- Seals the seam between a servo's moulded bottom cap and its aluminium case against splashes and mud.
- Both parts have the outline 40.4 x 20.2, corners R2. Datum: the cap's rim.
- The cap has a recess 0.5 deep, from 0.45 to 1.25 in from the outline. Its inner side is open to the cap's hollow, except at the corner posts and four narrow ribs.
- The case's flat end face stops 0.4 above the rim. Posts in the cap set that distance, not the seal.
- At one end the recess is interrupted by a notch 6.2 wide, which the lead's grommet fills up to the recess's floor. The seal runs across it.
- The 0.4 seam is open to the outside and would collect dirt.
- The cap comes off for repairs and the seal is used again.
- 20,000 a year.

The space from the recess's floor to the case is 0.9 high. I fill it with a bead 1.1 high and 0.7 wide, squeezed by 0.2, or 18%. Its edges are rounded by 0.3, because silicone doesn't compress in volume and needs somewhere to go: with the flange's root, the free section is about 0.72 mm² in a space of 0.72, and any excess bulges inward, where the recess is open to the cap's hollow.

A flange 0.4 thick runs from the bead out to the case's outline. It fills the visible seam without being squeezed, so dirt can't pack in there.

The gasket is pressed in silicone as a closed frame, so there is no joint to leak, and it springs back when the cap is opened. The mould parts under the flange.

The part in CadQuery (millimetres):

```python
"""Case gasket. A bead, drawn free, that the case screws squeeze from 1.1 to 0.9, and a flange that fills the seam. The bead's middle lies on z = 0, and the cap's rim at z = 0.05."""

import cadquery as cq

LENGTH, WIDTH, CORNER_R = 40.4, 20.2, 2.0
WALL = 1.2
ROOT_R = 0.3
CAP_TOP = 4.3
CASE_FOOT = 4.7
REBATE_R = 1.3
GASKET_T, GASKET_SINK, GASKET_LIP = 1.1, 0.5, 0.45  # the gasket's bead and its recess
GASKET_FLOOR = CAP_TOP - GASKET_SINK


def level(z):
    return cq.Workplane("XY", origin=(0, 0, z))


def rim_band(outer, inner, z, height):
    """The band between two distances in from the case's outline."""
    body, opening = (
        level(z)
        .rect(LENGTH - 2 * inset, WIDTH - 2 * inset)
        .extrude(height)
        .edges("|Z")
        .fillet(max(CORNER_R - inset, REBATE_R))
        for inset in (outer, inner)
    )
    return body.cut(opening)


bead = (
    rim_band(GASKET_LIP + 0.05, WALL, -GASKET_T / 2, GASKET_T)
    .faces("|Z")
    .edges()
    .fillet(ROOT_R)
)
flange = rim_band(
    0, WALL - 0.4, GASKET_SINK - (CASE_FOOT - GASKET_FLOOR) / 2, CASE_FOOT - CAP_TOP
)

result = bead.union(flange)
```
